- Stiffens the tail end of an oud's top from below, behind the bridge.
- It is glued across a 2 mm spruce top, whose grain runs square to the brace.
- Datum: the middle of the glue face. The ends meet glued linings along the rim, which are 6 mm high. Their faces are 146 mm to either side on the brace's middle line and slant with the rim, 36° from a square cut, opening toward the neck.
- The bridge's twist lifts the brace with about 60 N, spread over the middle 106 mm. The load is permanent.
- The top should stay free to move near its edge, and the instrument must be light.
- 300 a year, in indoor air.

Height pays best here, since bending strength grows with its square and weight only in proportion. I take a spruce stick 5 mm wide and 12 mm high.

If the top gave no help, 60 N over the middle of a 292 mm span would bend the stick with about 3.6 N m. Its section modulus is 5 x 12² / 6 = 120 mm³, so the stress is 30 MPa. At 9 mm high it would be 53 MPa, too near spruce's strength for a lasting load. The top does share the work, but how far it bulges here needs a test under strings.

Toward the ends the bending fades, so the stick is scalloped there. A 210 mm radius brings it down to 6 mm over the last 50 mm, level with the linings and softer near the edge of the top. It is routed on its side, and its ends follow the rim's slant.

The part in OpenSCAD (millimetres):

```openscad
/*
Brace 1, drawn upside down: glue face on z = 0, z down into the bowl, y toward the neck. The ends fit the linings.
*/

$fn = 96;

BODY_L = 490;
TAIL_FLAT = 35;
RIM_ARCS = [[175, 25], [110, 40], [190, 25], [490, 20], [380, 25]];  // radius and angle, from the tail
RIB_T = 2.5;
LINING_W = 4;
BRACE_END = 6;
SCALLOP_R = 210;

y = 55;
width = 5;
height = 12;

// Points of the rim's arcs from number i on, one per degree
function arcs(inset, x, y, heading = 0, i = 0) =
    i == len(RIM_ARCS) ? [[0, y]] :
    let (
        r = RIM_ARCS[i][0] - inset,
        angle = RIM_ARCS[i][1],
        cx = x - r * sin(heading),
        cy = y + r * cos(heading),
        points = [for (a = [1 : angle]) [cx + r * sin(heading + a), cy - r * cos(heading + a)]],
        end = points[angle - 1]
    )
    concat(points, arcs(inset, end[0], end[1], heading + angle, i + 1));

// Half the body's outline, inset from the outside: the flat of the tail and the arcs.
function rim(inset) = concat([[0, inset], [TAIL_FLAT, inset]], arcs(inset, TAIL_FLAT, inset));

outline = rim(RIB_T + LINING_W);

// The body widens toward the neck here, so the brace is longest on that side
half_length = lookup(y + width / 2, [for (p = outline) [p[1], p[0]]]);

module body() {
    for (side = [0, 1])
        mirror([side, 0])
            polygon(outline);
}

module scallop() {
    translate([0, 0, BRACE_END + SCALLOP_R])
        rotate([90, 0, 0])
            cylinder(r = SCALLOP_R, h = 2 * width, center = true, $fn = 720);
}

module brace() {
    difference() {
        linear_extrude(height)
            intersection() {
                translate([0, -y]) body();
                square([BODY_L, width], center = true);
            }
        for (x = [-half_length, half_length])
            translate([x, 0, 0]) scallop();
    }
}

brace();
```
